Robot wrist block, housing the last axis. Origin: bend axis Y crosses tool axis Z. It swings ±120° between cheeks 73 mm apart; at full swing, end pads lie at X ±36.5, Z 46 to 64, beside nose and reducer.

- Front, Z 52: reducer Ø70, spigot Ø54, 8 M3 on Ø64, first at 22.5°.
- Inside: motor cup Ø54, Z 12 to 47, locked from −X at Z 43; brake Ø38 seated at Z −20, 3 M3 on Ø30, one at +Y; bearing 16 × 5 behind it.
- Rear, Z −27: cap, 4 M3 on Ø62 at 45°; board, 2 M2.5 at X ±15; earth M3 at (20.5, 5); wires through (0, 21.2).
- Y −35: drive hub, spigot Ø22, 6 M4 on Ø40, Ø4 dowel at Z −20 between two.
- Y +35: hollow pivot, spigot Ø36, 4 M4 on Ø45 at 45°.
- Zero pin Ø5 along X at Y 35.75, Z 33, tip X −15.

Peak 51 N m. Dusty. 300 yearly.

Two axes must cross accurately in one small block full of bores, so it is milled from solid 7075-T6, whose strength suits short M3 and M4 threads.

The body is 72 × 70 mm. That leaves 1.5 mm to each cheek. From Z 38 forward it becomes a round nose of 69.8 mm to match the reducer, which leaves 1.6 mm to the end pads.

Along Z the bores step down from the front: 54 mm for reducer and motor cup, 48 mm round the brake, then the 16 mm bearing seat. Brake, motor and reducer load from one side, and the step at Z 12 leaves more wall behind the cup. The web at the rear is 7 mm thick and carries brake, bearing and board.

The side bores, 22 and 36 mm, are 22 mm deep and break into the main bore, so the motor's leads leave through the pivot. At peak the six hub screws share 51 / 0.02 = 2.6 kN, or 425 N each.

The part in build123d (millimetres):

```python
"""Wrist head."""

import math
from typing import NamedTuple
from build123d import *

LEAD_IN = 0.5
DRILL_POINT = 140
PITCH = {2.5: 0.45, 3: 0.5, 4: 0.7, 5: 0.8, 6: 1, 10: 1}  # ISO metric coarse; M10 is fine
CLEAR = {2.5: 2.9, 3: 3.4, 4: 4.5, 5: 5.5, 6: 6.6}  # ISO 273 medium
DOWEL, DOWEL_PROUD = (4, 10), 4  # ISO 2338


def polar(r, angle):
    return (r * math.cos(math.radians(angle)), r * math.sin(math.radians(angle)))


def circle_of(pcd, count, start=0):
    return [polar(pcd / 2, start + 360 * k / count) for k in range(count)]


def facing(way, at):
    """The plane through a point whose normal is one of the six axis directions."""
    normal = {"x": (1, 0, 0), "y": (0, 1, 0), "z": (0, 0, 1)}[way[1]]
    return Plane(at, x_dir=(0, 1, 0) if way[1] == "x" else (1, 0, 0), z_dir=Vector(normal) * (1 if way[0] == "+" else -1))


def top(z, frame=Plane.XY):
    return frame.offset(z)


def under(z, frame=Plane.XY):
    return Plane(frame.offset(z).origin, x_dir=frame.x_dir, z_dir=-frame.z_dir)


class Holes(NamedTuple):
    """A pattern of like holes. The normal of face points out of the metal."""
    face: Plane
    at: list
    d: float
    depth: float
    kind: str = "drilled"  # or "tapped", "reamed", "flat", or "sized": reamed to its bottom, in a jig
    head: tuple = None  # counterbore: diameter and depth
    sunk: float = 0  # countersink's diameter

    @property
    def drill(self):
        """Diameter and full depth of the drilled hole."""
        if self.kind == "tapped":
            return round(self.d - PITCH[self.d], 2), self.depth + 2 * PITCH[self.d]
        return (round(self.d - 0.2, 1), self.depth + 1) if self.kind == "reamed" else (self.d, self.depth)

    def places(self, frame, lift=0):
        """Where the screws of these holes bear."""
        return [frame * self.face.location * Pos(x, y, lift - (self.head[1] if self.head else 0)) for x, y in self.at]


SET_SCREW = (4, 5)


class Reducer(NamedTuple):
    """A strain-wave unit with its crossed-roller bearing."""
    size: int
    ring: tuple  # diameter, z from, z to
    ring_bolts: tuple  # circle, count, thread
    cover: tuple  # locating diameter, z of its end
    output: tuple  # diameter, length, pilot's diameter
    output_bolts: tuple
    shaft: tuple  # bore, diameter, z of its end
    shaft_pcd: float
    grams: tuple  # ring, output, wave generator

    @property
    def ring_holes(self):
        pcd, count, d = self.ring_bolts
        return Holes(under(self.ring[1]), circle_of(pcd, count), CLEAR[d], self.ring[2] - self.ring[1])

    @property
    def output_at(self):
        pcd, count, _ = self.output_bolts
        return circle_of(pcd, count, 180 / count)

    @property
    def dowel_at(self):
        return [(-self.output_bolts[0] / 2, 0)]

    @property
    def sleeve_at(self):
        return circle_of(self.shaft[1] + 10, 2, 90)


REDUCER_14 = Reducer(14, (70, 4, 20), (64, 8, 3), (54, 25), (54, 11, 24), (47, 8, 3), (8, 20, 25), 0, (270, 170, 40))
SPACER = (2.5, 6, 3)
CHEEK_R = 57
FORK_GAP = 36.5
BEND_ZERO = (5, 33, -15)  # zero pin of the bend axis: diameter, z, x of its tip
BEND_HUB, BEND_HUB_AT, BEND_HUB_DOWEL_AT = (71, 22, 13), circle_of(40, 6, 30), [(20, 0)]  # rim, spigot, relief under the bearing
HEAD_HALF, HEAD_EDGE_R, HEAD_Z = (36, 35), 8, (-27, 52)
HEAD_WEB_Z, HEAD_BORE = -20, 48
HEAD_CROSS_BORE, HEAD_CROSS_DEPTH = 36, 22
HEAD_WIRE_HOLE, HEAD_EARTH_AT = (0, 21.2, 5.4), (20.5, -5)
HEAD_CAP_AT = circle_of(62, 4, 45)
TRUNNION_AT = circle_of(45, 4, 45)
BEARING_688 = (8, 16, 5, 10.6)
STATOR_Z = 12
BRAKE_AT = circle_of(30, 3, 30)
SHIELD_Z = (39, 44, 47)
ENCODER_AT = circle_of(30, 2)
BEND = Plane((0, -HEAD_HALF[1], 0), x_dir=(0, 0, -1), z_dir=(0, -1, 0))
BEND_SUPPORT = Plane((0, HEAD_HALF[1], 0), x_dir=(0, 0, -1), z_dir=(0, 1, 0))


def outline(corners, plane=Plane.XY):
    """A closed sketch through corners (u, v), or (u, v, radius) where the corner is rounded."""
    points = [c[:2] for c in corners]
    if sum(a[0] * b[1] - b[0] * a[1] for a, b in zip(points, points[1:] + points[:1])) < 0:
        points.reverse()
    with BuildSketch(plane) as sketch:
        Polygon(*points, align=None)
        for corner in corners:
            if len(corner) == 3:
                fillet(sketch.vertices().sort_by_distance((*corner[:2], 0))[0], corner[2])
    return sketch.sketch


def turned(corners, on=Plane.XY):
    """A solid of revolution about the normal of a plane, from the corners (r, z) of its half section."""
    with BuildPart() as part:
        revolve(outline(corners, Plane(on.origin, x_dir=on.x_dir, z_dir=-on.y_dir)), Axis(on.origin, on.z_dir))
    return part.part


def ring(bore, outside, z0, z1, on=Plane.XY):
    return turned([(bore / 2, z0), (outside / 2, z0), (outside / 2, z1), (bore / 2, z1)], on)


def bore(face, d, depth):
    """The cutter of a flat-bottomed seat with its lead-in."""
    return turned([(0, 1), (d / 2 + LEAD_IN, 1), (d / 2 + LEAD_IN, 0), (d / 2, -LEAD_IN), (d / 2, -depth), (0, -depth)], face)


def drills(*patterns):
    """The cutters of hole patterns, with their drill points."""
    cutters = []
    for holes in patterns:
        d, depth = holes.drill
        point = 0 if holes.kind == "flat" else d / 2 / math.tan(math.radians(DRILL_POINT / 2))
        mouth = [(holes.d / 2, 0)]
        if holes.head:
            mouth = [(holes.head[0] / 2, 0), (holes.head[0] / 2, -holes.head[1]), (holes.d / 2, -holes.head[1])]
        if holes.sunk:
            mouth = [(holes.sunk / 2, 0), (holes.d / 2, (holes.d - holes.sunk) / 2)]
        step = [(holes.d / 2, -holes.depth), (d / 2, -holes.depth)] if d < holes.d else []
        cutter = turned([(0, 0), *mouth, *step, (d / 2, -depth), (0, -depth - point)])
        cutters += [holes.face.location * Pos(x, y) * cutter for x, y in holes.at]
    return cutters


def slab(plane, size, r, z0, z1, at=(0, 0), taper=0):
    """A block with round upright corners."""
    with BuildPart() as part:
        with BuildSketch(plane.offset(z0)):
            with Locations(at):
                RectangleRounded(size[0], size[1], r)
        extrude(amount=z1 - z0, taper=taper)
    return part.part


def frame(size, r, window=None, window_r=0, at=(0, 0)):
    with BuildSketch() as sketch:
        RectangleRounded(*size[:2], r)
        if window:
            with Locations(at):
                RectangleRounded(*window, window_r, mode=Mode.SUBTRACT)
    return sketch.sketch


BEND_ZERO_GROOVE = Holes(facing("-x", (-CHEEK_R - 2, (FORK_GAP + HEAD_HALF[1]) / 2, BEND_ZERO[1])), [(0, 0)], BEND_ZERO[0], CHEEK_R + 2 + BEND_ZERO[2])
HEAD_FRONT, HEAD_REAR = top(HEAD_Z[1]), under(HEAD_Z[0])
HEAD_FRONT_THREADS = Holes(HEAD_FRONT, circle_of(REDUCER_14.ring_bolts[0], 8, 22.5), 3, 10, "tapped")
HEAD_HUB_HOLES = [Holes(BEND, BEND_HUB_AT, 4, 7.2, "tapped"), Holes(BEND, BEND_HUB_DOWEL_AT, DOWEL[0], DOWEL[1] - DOWEL_PROUD, "reamed")]
HEAD_TRUNNION_THREADS = Holes(BEND_SUPPORT, TRUNNION_AT, 4, 8, "tapped")
HEAD_WEB_T = HEAD_WEB_Z - HEAD_Z[0]
HEAD_REAR_HOLES = [Holes(HEAD_REAR, HEAD_CAP_AT, 3, 7, "tapped"), Holes(HEAD_REAR, BRAKE_AT, CLEAR[3], HEAD_WEB_T + 0.5), Holes(HEAD_REAR, ENCODER_AT, SPACER[0], 4, "tapped"),
                   Holes(HEAD_REAR, [(HEAD_WIRE_HOLE[0], -HEAD_WIRE_HOLE[1])], HEAD_WIRE_HOLE[2], HEAD_WEB_T + 0.5), Holes(HEAD_REAR, [HEAD_EARTH_AT], 3, HEAD_WEB_T + 1.5, "tapped")]
HEAD_NOSE_Z = 38
HEAD_LOCK_THREAD = Holes(facing("-x", (-REDUCER_14.ring[0] / 2, 0, SHIELD_Z[1] - 1)), [(0, 0)], SET_SCREW[0], 9.5, "tapped")
HEAD_BORES = [(REDUCER_14.cover[0], HEAD_Z[1], STATOR_Z), (HEAD_BORE, STATOR_Z, HEAD_WEB_Z),
              (BEARING_688[1], HEAD_WEB_Z, HEAD_WEB_Z - BEARING_688[2]), (13, HEAD_WEB_Z - BEARING_688[2], HEAD_Z[0] - 1)]

with BuildPart() as part:
    add(slab(Plane.XY, [2 * v for v in HEAD_HALF], HEAD_EDGE_R, HEAD_Z[0], HEAD_NOSE_Z))
    add(ring(0, REDUCER_14.ring[0] - 0.2, HEAD_NOSE_Z, HEAD_Z[1]))
    add([ring(0, d, floor, mouth) for d, mouth, floor in HEAD_BORES[1:]], mode=Mode.SUBTRACT)
    add(bore(HEAD_FRONT, REDUCER_14.cover[0], HEAD_Z[1] - STATOR_Z), mode=Mode.SUBTRACT)
    add([bore(BEND_SUPPORT, HEAD_CROSS_BORE, HEAD_CROSS_DEPTH), bore(BEND, BEND_HUB[1], HEAD_CROSS_DEPTH)], mode=Mode.SUBTRACT)
    r, long = BEND_ZERO_GROOVE.d / 2, BEND_ZERO_GROOVE.depth
    add(turned([(0, 0), (r, 0), (r, -long - r, r - 0.01), (0, -long - r)], BEND_ZERO_GROOVE.face), mode=Mode.SUBTRACT)
    add(drills(HEAD_FRONT_THREADS, *HEAD_HUB_HOLES, HEAD_LOCK_THREAD, HEAD_TRUNNION_THREADS, *HEAD_REAR_HOLES), mode=Mode.SUBTRACT)

result = part.part
```
